Design the deck that carries the parcel box of a delivery robot. It closes the top frame, whose rails face each other 330 mm apart both ways.

Datum: the centre, in the plane of four pillar shoulders that support the deck from below; +y is rearward. The rails' inner faces have slots for M4 nuts, 9 mm below the datum; the rails end 19 mm below it.

- Pillars: M6 studs at (±38; ±152)
- Parcel box: M4 threads above (±110; -60 and 110)
- Scanner hangers below: M4 threads at (91; -154), (54; -50) and (148; -50)
- A cable bundle passes at (0; -116) in a grommet for a 25 mm hole

Box and load weigh 12 kg; count three times that on kerbs. It stands in the rain. Ten a year.

The box loads the deck between its supports, so a flat sheet would sag. I bend 2 mm 5052-H32 into a shallow tray, 329.5 x 329.5, with a flange hanging about 20 mm down on all four sides. The flanges stiffen the edges, and the left and right ones also meet the rail slots, with two M4 screws each at y = ±110. So no separate brackets are needed.

A tray exactly as wide as the gap between the rails jams when a bend comes out 0.3 mm wide. So the size over the flanges is 329.5 ± 0.3 mm both ways, which leaves at least 0.2 mm of play; the screws then draw the left and right flanges against the rails.

Each flange stops 6 mm short of the corner. The four bends then stay clear of each other, and nothing has to be welded.

The pillar studs get 6.6 mm holes, the M4 screws 4.5 mm, enough to take up the frame's tolerance. The 25 mm hole suits the grommet in 2 mm sheet. All holes are lasered in the flat blank. Anodising protects the deck outdoors.

The model, in build123d:

```python
"""Top deck. Its upper face lies on z = 0, 2 mm above the pillar shoulders."""

from build123d import *

SIDES = (1, -1)
CUT = Mode.SUBTRACT


def grid(x, y, dx, dy):
    return [(x + i * dx / 2, y + j * dy / 2) for i in SIDES for j in SIDES]


CLEAR = {3: 3.4, 4: 4.5, 5: 5.5, 6: 6.6, 8: 9}
HALF = 185
PROFILE = 20
INNER = HALF - PROFILE
PLAY = 0.5  # of the tray between the rails; the size over its flanges is made to ± 0.3
TOP_Z = 650
SHEET = 2
SMALL_GROMMET = (25, 19, 31, 2)
DECK_Z = 671
DECK_SCREW_YS = (-110, 110)
HANGERS = [(91, -154), (54, -50), (148, -50)]
PILLARS = grid(0, 0, 76, 304)
RISER_Y = -116
CARRIER_FEET = grid(0, 25, 220, 170)


def rod(d, low, high, spots=((0, 0),), plane=Plane.XY, mode=Mode.ADD):
    """Round bars square to the plane."""
    with Locations(*[plane.location * Pos(x, y, (low + high) / 2) for x, y in spots]):
        Cylinder(d / 2, abs(high - low), mode=mode)


def bore(d, low, high, spots=((0, 0),), plane=Plane.XY):
    rod(d, low, high, spots, plane, CUT)


def slab(face, low, high, plane=Plane.XY, mode=Mode.ADD):
    extrude(plane.offset(low) * face, amount=high - low, dir=plane.z_dir, mode=mode)


def outline(corners):
    """A polygon; a third number rounds that corner."""
    with BuildSketch() as shape:
        Polygon(*[c[:2] for c in corners], align=None)
        for x, y, r in (c for c in corners if len(c) > 2):
            fillet(shape.vertices().sort_by_distance((x, y, 0))[0], r)
    return shape.sketch


def strip(corners, t, r=None):
    """Sheet with square bends, seen along them: one face runs through the corners, and the metal lies to its left."""
    r, points = r or t, [Vector(c) for c in corners]
    ways = [(b - a).normalized() for a, b in zip(points, points[1:])]
    lefts = [Vector(-w.Y, w.X) * t for w in ways]
    near, far = [corners[0]], [tuple(points[0] + lefts[0])[:2]]
    for k in range(1, len(points) - 1):
        outside = ways[k - 1].cross(ways[k]).Z > 0
        near.append((*corners[k], r + t * outside))
        far.append((*tuple(points[k] + lefts[k - 1] + lefts[k])[:2], r + t * (not outside)))
    return outline([*near, corners[-1], tuple(points[-1] + lefts[-1])[:2], *far[::-1]])


edge = INNER - PLAY / 2
drop, flat = TOP_Z + 1 - DECK_Z, edge - 3 * SHEET
with BuildPart() as deck:
    for plane in (Plane.XZ, Plane.YZ):
        slab(strip([(edge, drop), (edge, 0), (-edge, 0), (-edge, drop)], SHEET), -flat, flat, plane)
    bore(CLEAR[4], -HALF, HALF, [(y, TOP_Z + PROFILE / 2 - DECK_Z) for y in DECK_SCREW_YS], Plane.YZ)
    bore(CLEAR[6], -SHEET, 0, PILLARS)
    bore(CLEAR[4], -SHEET, 0, HANGERS + CARRIER_FEET)
    bore(SMALL_GROMMET[0], -SHEET, 0, [(0, RISER_Y)])

result = deck.part
```
